Three of these run between a smooth central shaft and a springy outer ring, and pass torque by friction alone, as the first reduction in a prosthetic hand.

- The shaft is 1.44 mm across and turns at up to 11,000 rpm.
- The ring's bore is 17.21 mm when free. It must be stretched by 0.07 mm, which presses each roller with about 145 N.
- A carrier takes the rollers along on hardened 2 mm pins, 4.68 mm from the shaft's axis.
- Between the carrier's face and the housing wall there is 4.5 mm. A washer round the carrier, 13.2 mm in the bore, reaches under the rollers and stands 0.1 mm higher than that face, which leaves them 4.4 mm.
- Contact pressure should stay near 1.5 GPa at most.
- The stage runs in traction grease, from -5 to 60 °C.
- 900 a year.

The stretched ring measures 17.28 mm, so each roller is (17.28 - 1.44)/2 = 7.92 mm across.

Its length follows from the contact with the thin shaft. The roller is 4.2 mm long in the 4.4 mm between washer and wall, and 0.1 mm chamfers leave 4.0 mm of contact. With a combined radius of 0.61 mm the pressure is √(145 × 115,000/(π × 4.0 × 0.61)) = 1,475 MPa. A roller 0.2 mm shorter would pass 1,500 MPa.

That pressure calls for hardened bearing steel. The roller is turned, hardened, then ground, because its diameter sets the preload directly.

The 2.1 mm bore is loose on the 2 mm pin. Shaft and ring locate the roller, and the pin only pushes it round, so an error in the carrier's hole pattern does not upset the preload. The chamfers also keep the edges from cutting into the shaft.

The part in FreeCAD (millimetres):

```python
"""Roller."""

import FreeCAD as App
import Part
from FreeCAD import Vector

EYE_D = 2.1
ROLLER_D = 7.92
ROLLER_Y = (10.45, 14.65)
CHAMFER = 0.1

bore, width = EYE_D / 2, ROLLER_Y[1] - ROLLER_Y[0]
radius = ROLLER_D / 2

# Half the section of the turned piece, as (radius, z)
outline = [
    (bore, 0),
    (radius - CHAMFER, 0),
    (radius, CHAMFER),
    (radius, width - CHAMFER),
    (radius - CHAMFER, width),
    (bore, width),
]
points = [Vector(r, 0, z) for r, z in outline]
profile = Part.Face(Part.makePolygon(points + points[:1]))
roller = profile.revolve(Vector(0, 0, 0), Vector(0, 0, 1), 360)

result = roller
Part.show(result)
```
